Where the drill string passes through the rig's work table, something must guide it and take the wear. The pipe is 254 across and turns at up to 29 rpm, in water and rock grit.

The table is 50 thick. It has a through hole of 280 and, from its top face, a recess of 298, 20 deep. A heavy fork slides flat across the table top, so nothing may stand above it. Below the table, beams run 160 from the pipe's axis on two sides. The guide should lift out for replacement without tools on the table itself. We build 12 rigs a year with one each.

A loose flanged bush answers this: it drops in from above and its own weight keeps it there. The flange is 297 across and 19 thick, so by its nominal sizes it lies 1 below the table's top. A flange of 20 would fill the recess and leave nothing for tolerance: with the usual 0.2 either way on recess and flange, it could stand up to 0.4 above the table, in the fork's way. At 19 it stays at least 0.6 below. The body is 279.6 across, 0.4 under the hole, and goes in by hand.

The bore is 258, which leaves 2 all round the pipe. The guide is 79 long in all and reaches 30 below the table, so the pipe has more length to bear on than the plate alone would give. At 140 from the axis the body clears the beams by 20.

It is turned from quenched and tempered 42CrMo4 hollow bar, since grit wears it. That leaves a wall of 10.8. The bore's edges have a lead-in of 1, so a pipe doesn't catch as it enters.

CAD program (CadQuery, mm):

```python
"""Starter bush."""

import cadquery as cq

LEAD_IN = 1
SEAT_PLAY = 0.2
PIPE_D = 254
STARTER_HOLE, STARTER_SEAT = 280, (298, 20)
STARTER_BUSH, STARTER_BORE = [(STARTER_HOLE - 2 * SEAT_PLAY, 60), (STARTER_SEAT[0] - 1, STARTER_SEAT[1] - 1)], PIPE_D + 4  # the flange lies 1 below the table's top, clear of the fork

(body_d, body_length), (flange_d, flange_length) = STARTER_BUSH

flange = (
    cq.Workplane("XY", origin=(0, 0, body_length))
    .circle(flange_d / 2)
    .extrude(flange_length)
    .edges("%CIRCLE")
    .chamfer(LEAD_IN)
)

result = (
    cq.Workplane("XY")
    .circle(body_d / 2)
    .extrude(body_length)
    .faces("<Z")
    .edges()
    .chamfer(LEAD_IN)
    .union(flange)
    .faces(">Z")
    .workplane(origin=(0, 0, 0))
    .hole(STARTER_BORE)
    .edges("%CIRCLE")
    .edges(cq.selectors.RadiusNthSelector(0))
    .chamfer(LEAD_IN)
)
```
